- The fixed half of the end stop for a robot arm's yaw joint, which works over ±90° and must stop dead at ±92°.
- Datum: joint axis and the reducer's output face, z into the reducer; 0° is directly opposite the moving lug when the arm points straight ahead.
- Reducer: Ø86 body; Ø107 flange with its face at z 27. Ten M5 screws hold the flange on Ø96, at ±18°, ±54°, ±90° and so on. Longer ones may be used.
- Moving lug: parallel-sided nose, 16 mm wide, from radius 44 to 56 and up to z 21, where its edges are rounded 1 mm. Its wider base ends at z 9.
- Worst case: the drive's 204 N·m peak runs into the stop.
- Paint mist; 100 a year.

The reducer's flange already has strong screws in the right place, so the stop is a flat arc clamped under four of them, at ±18° and ±54°. No new holes are needed in the housing.

It is 12 mm S235, laser-cut, drilled in a jig and zinc plated; the zinc is then ground off the face toward the flange. Between the two lies a 0.1 mm friction shim, so the arc fills z 14.9 to 26.9: 5.9 mm clear of the lug's base, and overlapping its nose by 6.1 mm. The inner radius of 43.5 mm clears the reducer's body by 0.5 mm, and the outer radius is the flange's own 53.5.

The nose's middle must halt 88° either side of the arc's centre. Each end is therefore cut back 8 mm from that line and parallel to it, so the nose lands on a flat face instead of a corner.

At 204 N·m the contact force is about 4.2 kN over the 5.1 × 8.9 mm that meets flat, or 93 MPa. It pushes on one end of the arc, so the nearest of the four screws takes about 3.1 kN sideways. Plain steel on steel wouldn't hold that: a class 12.9 screw tightened to 9 kN grips with only about 1.4 kN at a friction of 0.15, so the arc would slip in its 5.5 mm holes and the stop would shift from 92°. The shim is therefore diamond-coated, and cut to the arc's outline and holes. With class 12.9 screws tightened to 9 kN, at a friction of 0.5 each holds 4.5 kN. The diamonds have to bite into steel, which is why the arc's face is bare there; it and the flange are degreased before the shim goes in.

CAD program (build123d, mm):

```python
"""Yaw stop."""

import math
from build123d import *

WAVE_FLANGE_Z = (27, 37)
WAVE_PCD = 96
JOINT_D = 112
LUG_NOSE = (16, 21)
SECTOR_BORE_R = 43.5
SECTOR_T = 12
SHIM_T = 0.1  # the diamond-coated friction shim between arc and flange
SECTOR_ARC = {"Yaw stop": (-88, 88), "Pitch stop": (-88, 88), "Wrist stop": (-49, 107)}
SECTOR_R = {"Yaw stop": 53.5, "Pitch stop": 56, "Wrist stop": 56}
CLEARANCE = {3: 3.4, 4: 4.5, 5: 5.5, 6: 6.6, 8: 9, 12: 13.5}
CUT = Mode.SUBTRACT
WAYS = {"+x": (1, 0, 0), "-x": (-1, 0, 0), "+y": (0, 1, 0), "-y": (0, -1, 0), "+z": (0, 0, 1), "-z": (0, 0, -1)}


def mid(span):
    return (span[0] + span[1]) / 2


def around(centre, size):
    return (centre - size / 2, centre + size / 2)


def polar(r, angle, at=(0, 0)):
    return (at[0] + r * math.cos(math.radians(angle)), at[1] + r * math.sin(math.radians(angle)))


def bolt_circle(d, count, start=0, at=(0, 0)):
    return [polar(d / 2, start + 360 * k / count, at) for k in range(count)]


def face_of(edges):
    face = Face(Wire(edges))
    return face if face.normal_at().Z > 0 else -face


def outline(points):
    """A polygon; a third number rounds that corner."""
    corners, ends, edges = [Vector(*p[:2]) for p in points], [], []
    for k, corner in enumerate(corners):
        r = points[k][2] if len(points[k]) > 2 else 0
        back, on = (corners[k - 1] - corner).normalized(), (corners[(k + 1) % len(corners)] - corner).normalized()
        half = math.radians(back.get_angle(on)) / 2
        leg = r / math.tan(half) if r else 0
        ends.append((corner + back * leg, r and corner + (back + on).normalized() * (r / math.sin(half) - r), corner + on * leg))
    for k, (start, crown, end) in enumerate(ends):
        if (start - ends[k - 1][2]).length > 1e-6:
            edges.append(Edge.make_line(ends[k - 1][2], start))
        if crown:
            edges.append(Edge.make_three_point_arc(start, crown, end))
    return face_of(edges)


def rect(first, second, r=0):
    (a0, a1), (b0, b1) = sorted(first), sorted(second)
    return outline([(a0, b0, r), (a1, b0, r), (a1, b1, r), (a0, b1, r)])


def sector(r0, r1, arc, at=(0, 0)):
    rims = [[polar(r, a, at) for a in (arc[0], mid(arc), arc[1])] for r in (r0, r1)]
    return face_of([*(Edge.make_three_point_arc(*rim) for rim in rims), *(Edge.make_line(rims[0][k], rims[1][k]) for k in (0, 2))])


HANGING = (Align.CENTER, Align.CENTER, Align.MAX)


def pad(axis, span, *sketches, mode=Mode.ADD):
    """Extrudes sketches over a span along an axis."""
    start, end = sorted(span)
    plane = {"x": Plane.YZ.offset(start), "y": Plane.XZ.offset(-start), "z": Plane.XY.offset(start)}[axis]
    extrude([plane * sketch for sketch in sketches], amount=end - start, dir=WAYS["+" + axis], mode=mode)


def pocket(axis, span, *sketches):
    pad(axis, span, *sketches, mode=CUT)


def spots(way, level, points):
    """Places on a face that looks along way; each one's z points out of the face."""
    k = "xyz".index(way[1])
    return [Location(Plane((*p[:k], level, *p[k:]), WAYS["+y" if k == 0 else "+x"], WAYS[way])) for p in points]


def drill(places, d, depth):
    with Locations(*places):
        Cylinder(d / 2, depth, align=HANGING, mode=CUT)


def clearance(places, m, depth):
    drill(places, CLEARANCE[m], depth)


WAVE_SCREWS = bolt_circle(WAVE_PCD, 10, 18)
SECTOR_SCREWS = {piece: [(x, y) for x, y in WAVE_SCREWS if start + 15 < math.degrees(math.atan2(y, x)) < end - 15] for piece, (start, end) in SECTOR_ARC.items()}
piece = "Yaw stop"

z = (WAVE_FLANGE_Z[0] - SHIM_T - SECTOR_T, WAVE_FLANGE_Z[0] - SHIM_T)
with BuildPart() as part:
    pad("z", z, sector(SECTOR_BORE_R, SECTOR_R[piece], SECTOR_ARC[piece]))
    pocket("z", z, *(Rot(0, 0, angle) * rect((0, JOINT_D), around(0, LUG_NOSE[0])) for angle in SECTOR_ARC[piece]))
    clearance(spots("-z", z[0], SECTOR_SCREWS[piece]), 5, SECTOR_T)

result = part.part
```
